Design the small track wheel for the tail of a pool robot, pushed on from outside into the hanging track.

Measure outward from the end face of the shaft's bearing. The shaft ends in a hexagon from 0 to 14 mm, 19.1 mm across flats narrowing to 18.8, cored for a 4.2 mm thread-forming screw, with six small water holes on a 6.4 mm radius that must stay open. A fixed boss, 36.4 mm across, surrounds the bearing back to the body wall at -15.5 mm. The rubber track lies from -8 to 32 mm. It needs 20 teeth round at a pitch radius of 32.75 mm; its belt is 3.5 mm thick, and its inner teeth are 4.25 mm high and lie between 1.5 and 22.5 mm. A cover begins at 26 mm. Peak track pull is 107 N, or 3.5 N m. The track must not walk outward. Pool water and grit throughout; 40,000 a year.

The track's middle lies 12 mm outside the bearing, so I let the rim reach back over the fixed boss and put the hub inside it. The wheel is a bell: rim from -10 mm outward, web 3 mm thick at 14 mm, where it seats on the end of the hexagon under the screw.

The rim is 2 to 2.6 mm thick and clears the boss by over 5 mm. It has 20 teeth, up to 30.95 mm radius, just under the belt. Over their last 6 mm they taper to a nose, so they find the gaps of the hanging track. A 2.5 mm flange closes the outer end and stops the track's teeth from walking out; it ends at 25.5 mm, clear of the cover.

The socket is 19.5 mm across flats and narrows with the shaft. Six holes in the web meet the shaft's water holes. The web's corners are rounded 1.5 mm, as the pull bends the rim there. ASA is tough enough, and all faces open along the axle, so two mould halves make it.

CAD program (build123d, mm):

```python
"""Rear wheel. Its inner end is z = 0 and z points outward, so the bearing's end face, the brief's 0, lies at z = 10.

WHEEL_X, SLEEVE_END and REAR_HEX_END count from the robot's middle, where the bearing's end face is at 178.
"""

import math
from build123d import *

DRAFT = 1.0
PLAY = 0.3  # between moulded faces that run or slide
CLEAR = {2.9: 3.3, 3.5: 3.9, 4.2: 4.6, 3: 3.4, 4: 4.5}
REAR_PITCH_R, REAR_TEETH = 32.75, 20
BELT = 3.5
TRACK_TOOTH = 4.25
WHEEL_X, WHEEL_W, WHEEL_FLANGE, TOOTH_NOSE = 168, 33, 2.5, 6
ROOT_R = 1.5
SLEEVE_END = 176
REAR_HEX = 19
REAR_HEX_END = 192


def spot(axis, u, v, h):
    """The point at h along an axis; u and v are the other two coordinates in their order."""
    return Vector({"x": (h, u, v), "y": (u, h, v), "z": (u, v, h)}[axis])


def polar(r, angle, about=(0, 0)):
    return about[0] + r * math.cos(math.radians(angle)), about[1] + r * math.sin(math.radians(angle))


def hexagon(flats):
    return [polar(flats / math.sqrt(3), 60 * k) for k in range(6)]


def outline(corners, h=0, axis="z", grow=0):
    """A closed wire through corners (u, v) or (u, v, radius), moved outward by grow."""
    points = [Vector(*c[:2]) for c in corners]
    turn = math.copysign(1, sum(a.cross(b).Z for a, b in zip(points, points[1:] + points[:1])))
    runs = []
    for k, here in enumerate(points):
        come, go = (here - points[k - 1]).normalized(), (points[(k + 1) % len(points)] - here).normalized()
        bend = math.atan2(come.cross(go).Z, come.dot(go))
        out = Vector(come.Y + go.Y, -come.X - go.X).normalized() * turn
        here += out * (grow / math.cos(bend / 2))
        convex = math.copysign(1, bend * turn)
        if len(corners[k]) > 2 and corners[k][2] and abs(bend) > 1e-4:
            r = max(corners[k][2] + grow * convex, 0.2)
            reach = r * math.tan(abs(bend) / 2)
            run = [here - come * reach, here - out * (convex * r * (1 / math.cos(bend / 2) - 1)), here + go * reach]
        else:
            run = [here]
        runs.append([spot(axis, p.X, p.Y, h) for p in run])
    edges = []
    for run, following in zip(runs, runs[1:] + runs[:1]):
        edges += [Edge.make_three_point_arc(*run)] if len(run) > 1 else []
        edges.append(Edge.make_line(run[-1], following[0]))
    return Wire(edges)


def slope(length, draft):
    return abs(length) * math.tan(math.radians(draft))


def slab(corners, start, end, axis="z", draft=DRAFT, grow=0):
    """An outline extruded from start to end; it narrows on the way by its draft."""
    if not draft:
        return Solid.extrude(Face(outline(corners, start, axis, grow)), spot(axis, 0, 0, end - start))
    return Solid.make_loft([outline(corners, start, axis, grow), outline(corners, end, axis, grow - slope(end - start, draft))], ruled=True)


def post(at, d, start, end, axis="z", draft=DRAFT):
    """A round pin, d across at start."""
    base = Plane(spot(axis, *at, start), z_dir=spot(axis, 0, 0, end - start))
    if not draft:
        return Solid.make_cylinder(d / 2, abs(end - start), base)
    return Solid.make_cone(d / 2, d / 2 - slope(end - start, draft), abs(end - start), base)


def turned(profile, at=(0, 0), axis="z", grow=0):
    """A profile (radius, height) revolved about an axis."""
    solid = Solid.revolve(Face(outline(profile, 0, "y", grow)), 360, Axis.Z)
    return solid.moved(Plane(spot(axis, *at, 0), z_dir=spot(axis, 0, 0, 1)).location)


def holes(places, d, start, end, axis="z"):
    return [post(at, d, start, end, axis, 0) for at in places]


def around(solid, count, first=0):
    return [solid.rotate(Axis.Z, first + 360 * k / count) for k in range(count)]


def cut(solids):
    add(solids, mode=Mode.SUBTRACT)


def trim(solid):
    add(solid, mode=Mode.INTERSECT)


def wheel_rim(pitch_r, teeth):
    """Rim, teeth and outer flange that carry the track; a gap lies on +x. The teeth taper to a nose, which leads them into the track."""
    tip, root = pitch_r - BELT / 2 - 0.05, pitch_r - BELT / 2 - TRACK_TOOTH - 0.3
    width = 2 * math.pi * root / teeth - 5.6
    section = lambda top, half: [(root - 1.5, -half - 0.35), (top, 0.1 - half), (top, half - 0.1), (root - 1.5, half + 0.35)]
    half = width / 2 - slope(WHEEL_W - TOOTH_NOSE, 0.55)
    sections = [outline(section(tip + 0.3, width / 2), WHEEL_W), outline(section(tip, half), TOOTH_NOSE), outline(section(tip - 2.2, 0.7), 0)]
    with BuildPart() as rim:
        add(around(Solid.make_loft(sections, ruled=True), teeth, 180 / teeth))
        trim(post((0, 0), 2 * tip, WHEEL_W, 0, draft=0.55))
        add([post((0, 0), 2 * root, WHEEL_W, 0, draft=0.55), post((0, 0), 2 * tip, WHEEL_W, WHEEL_W + WHEEL_FLANGE, draft=0)])
    return rim.part, root


REAR_WEB = (REAR_HEX_END - WHEEL_X, REAR_HEX_END - WHEEL_X + 3)

rim, root = wheel_rim(REAR_PITCH_R, REAR_TEETH)
low, high = REAR_WEB
mouth, hub, inner = SLEEVE_END + 2 + PLAY - WHEEL_X, REAR_HEX / 2 + 4.2, root - 2.5
with BuildPart() as wheel:
    add(rim)
    cut(turned([(hub - slope(low - mouth, DRAFT), mouth), (hub, low, ROOT_R), (inner - 0.2, low, ROOT_R), (inner + 0.2, -0.1), (0, -0.1), (0, mouth)]))
    cut(turned([(0, high), (inner, high, ROOT_R), (inner + 0.2, WHEEL_W + 3), (0, WHEEL_W + 3)]))
    cut([slab(hexagon(REAR_HEX + 0.5), mouth - 0.1, low, draft=0.55), *holes([(0, 0)], CLEAR[4.2], low - 1, high + 1), *holes([polar(6.9, 60 * k) for k in range(6)], 3.6, low - 1, high + 1)])

result = wheel.part
```
